This panel closes a window in the left side of a robotic mower's body and gives one hand a hold for lifting it; 30,000 are needed a year. The body wall is ASA, 3 mm thick. From a datum on its outer face, with distances backward and upward, the window's edge runs 2.75 mm outside a quadrilateral with corners (−65, −25), (59, −21), (59, 48) and (−65, 16), whose corner radii are 10, 10, 8 and 11 mm.

Behind the outer face there is 14 mm of room below the datum and 60 mm above it. The panel is fitted from inside. One hand lifts half of 18.6 kg, taken as 180 N with a jerk, and the joint must withstand hose water and years of sun.

The hand needs depth, but only the upper part of the window has room for it. I make a shallow field 8 mm deep over the whole panel, and above the datum a grip 30 mm deep. The grip's mouth is about 116 mm long and opens from 6 mm high at the front to 34 mm at the rear, where the fingers go.

Injection-moulded ASA stands sunlight and welds to the body wall, which is the same plastic. A flange behind the wall overlaps the window's edge by 2.75 mm. It gives the weld its land, and an outward pull presses it against the wall. At worst 180 N acts 30 mm deep, or 5.4 N·m; across some 70 mm of window height that is about 77 N at the flange. The lift presses the flange's upper edge against the wall but pulls the lower edge off it, and there only the weld holds. Over 60 mm below the fingers and 2.75 mm of land that is about 0.5 MPa, which is little for ASA.

The weld is made by ultrasound, and flat on flat the joint couldn't be trusted to keep out hose water. So the flange's front face has a closed rib that melts for it, 0.5 mm high and 1 mm wide at its foot, along the middle of the land. Its section of about 0.28 mm² is enough to cover the 2.75 mm of land 0.1 mm deep.

The grip's walls and both floors are 2.4 mm, and the field's sloping walls 2.26 mm. The grip has 3° of draft and the field 20°, so both leave the mould without slides.

CAD program (CadQuery, mm):

```python
"""Left flank. The origin is the datum on the wall's outer face; x points backward, y up and z out of the body."""

import math
import cadquery as cq

WALL = 3
FLANK_WINDOW = [(-65, -25, 10), (59, -21, 10), (59, 48, 8), (-65, 16, 11)]
FLANK_RIM = 2.6


def tan(angle):
    return math.tan(math.radians(angle))


def outline(points, grow=0.0, z=0.0):
    """A closed wire through convex, counterclockwise corners (x, y, radius), set outward by grow."""
    p = [cq.Vector(x, y, 0) for x, y, _ in points]
    corners = []
    for k, (_, _, radius) in enumerate(points):
        a, b = (p[k] - p[k - 1]).normalized(), (p[(k + 1) % len(p)] - p[k]).normalized()
        turn = math.atan2(a.cross(b).z, a.dot(b))
        at = p[k] + cq.Vector(a.y + b.y, -a.x - b.x, 0) * (grow / (1 + a.dot(b)))
        r = radius + grow
        reach = r * math.tan(turn / 2)
        arc = [at - a * reach, at + (b - a).normalized() * (r / math.cos(turn / 2) - r), at + b * reach]
        corners.append([(v.x, v.y) for v in arc])
    path = cq.Workplane("XY", origin=(0, 0, z)).moveTo(*corners[-1][2])
    for start, middle, end in corners:
        path = path.lineTo(*start).threePointArc(middle, end)
    return path.close().val()


def pad(points, z0, z1, draft, grow=0.0):
    """An outline at z0, carried to z1; it narrows on the way by its draft."""
    end = outline(points, grow - abs(z1 - z0) * tan(draft), z1)
    return cq.Workplane(obj=cq.Solid.makeLoft([outline(points, grow, z0), end], True))


def flank_pocket(inset=0.0):
    """The hollow of a flank panel: a shallow field, and over it the deep grip."""
    (y0, z0, _), (y1, z1, _), (_, z2, _), (_, z3, _) = FLANK_WINDOW
    grip = [(y0 + 4, z0 + 32, 3), (y1 - 3, z1 + 30, 7), (y1 - 3, z2 - 4, 6), (y0 + 4, z3 - 2.5, 3)]
    field = pad(FLANK_WINDOW, -WALL, -8 - inset, 20, grow=inset - 0.15)
    return field.union(pad(grip, -WALL, -30 - inset, 3, grow=inset - 0.4))


def make_left_flank():
    return (
        pad(FLANK_WINDOW, -WALL, -WALL - 2.4, 2, grow=FLANK_RIM + 2.9)
        .union(pad(FLANK_WINDOW, -WALL, 0.5 - WALL, 42, grow=FLANK_RIM + 2))  # a closed rib, which melts into the weld
        .cut(pad(FLANK_WINDOW, -WALL, 0.5 - WALL, -42, grow=FLANK_RIM + 1))
        .union(pad(FLANK_WINDOW, -WALL, 0, 2, grow=FLANK_RIM))
        .cut(pad(FLANK_WINDOW, -WALL, 0, -20, grow=-0.15))
        .union(flank_pocket(2.4))
        .cut(flank_pocket())
    )


result = make_left_flank()
```
